A robot's aerial, a light tube wound to 6.6 mm diameter, floats level above the tail. It needs a slim support that survives being brushed by sleeves and hands. 20 a year.

Datum: the point on the aerial's axis where it is tied; x along the aerial, y sideways, z up.
- Deck: top face at z = −44 mm, 10 mm thick, with a 1.6 mm hole at (−9, 11.5) mm.
- A moving rod passes between that hole and the aerial's line, no higher than 22 mm above the deck. The support must not cross it below that.
- The tie is 3.6 mm wide and binds the support alongside the winding.
- A 5 N sideways push at the aerial's height must leave no lasting bend.

Something that is knocked often should give and spring back, so this is a single piece of 1.5 mm spring wire. A 5 N push at 44 mm bends it at the deck with 220 N mm; over 0.33 mm³ that is about 670 MPa, well within spring steel's elastic range.

The wire goes through the full 10 mm of the deck, where it is glued. It rises straight to 25 mm above the deck, past the moving rod, and only then leans in by 22° to reach the side of the winding. There it turns square and runs along the aerial. Its centre is 4.05 mm from the aerial's axis, so wire and winding touch.

The bends have a 7 mm radius, which hard wire takes without cracking. After the last one about 9 mm stays straight, more than the tie's width.

CAD program (CadQuery, mm):

```python
"""Aerial stay."""

import math
import cadquery as cq

SHEET = 10
AERIAL_AT = (11.5, -118, 44)
AERIAL_TUBE_D = 4
AERIAL_WIRE = 1.3
WINDING_D = AERIAL_TUBE_D + 2 * AERIAL_WIRE
STAY_D, STAY_R, STAY_BACK, STAY_ON = 1.5, 7, 9, 7  # spring wire, which gives under a knock
STAY_LEAN, STAY_SLANT = 22, 20  # its upper part leans in over the moving rod: angle, length
STAY_OUT, STAY_DROP = STAY_SLANT * math.sin(math.radians(STAY_LEAN)), STAY_SLANT * math.cos(math.radians(STAY_LEAN))
STAY_SIDE = (WINDING_D + STAY_D) / 2


def bent_wire(d, radius, *corners):
    points = [cq.Vector(*c) for c in corners]
    path = cq.Wire.makePolygon(points).fillet(radius)
    start = cq.Plane(origin=points[0], normal=points[1] - points[0])
    return cq.Workplane(start).circle(d / 2).sweep(path)


out = STAY_SIDE + STAY_OUT

result = bent_wire(STAY_D, STAY_R, (-STAY_BACK, out, -AERIAL_AT[2] - SHEET), (-STAY_BACK, out, -STAY_DROP), (-STAY_BACK, STAY_SIDE, 0), (STAY_ON, STAY_SIDE, 0))
```
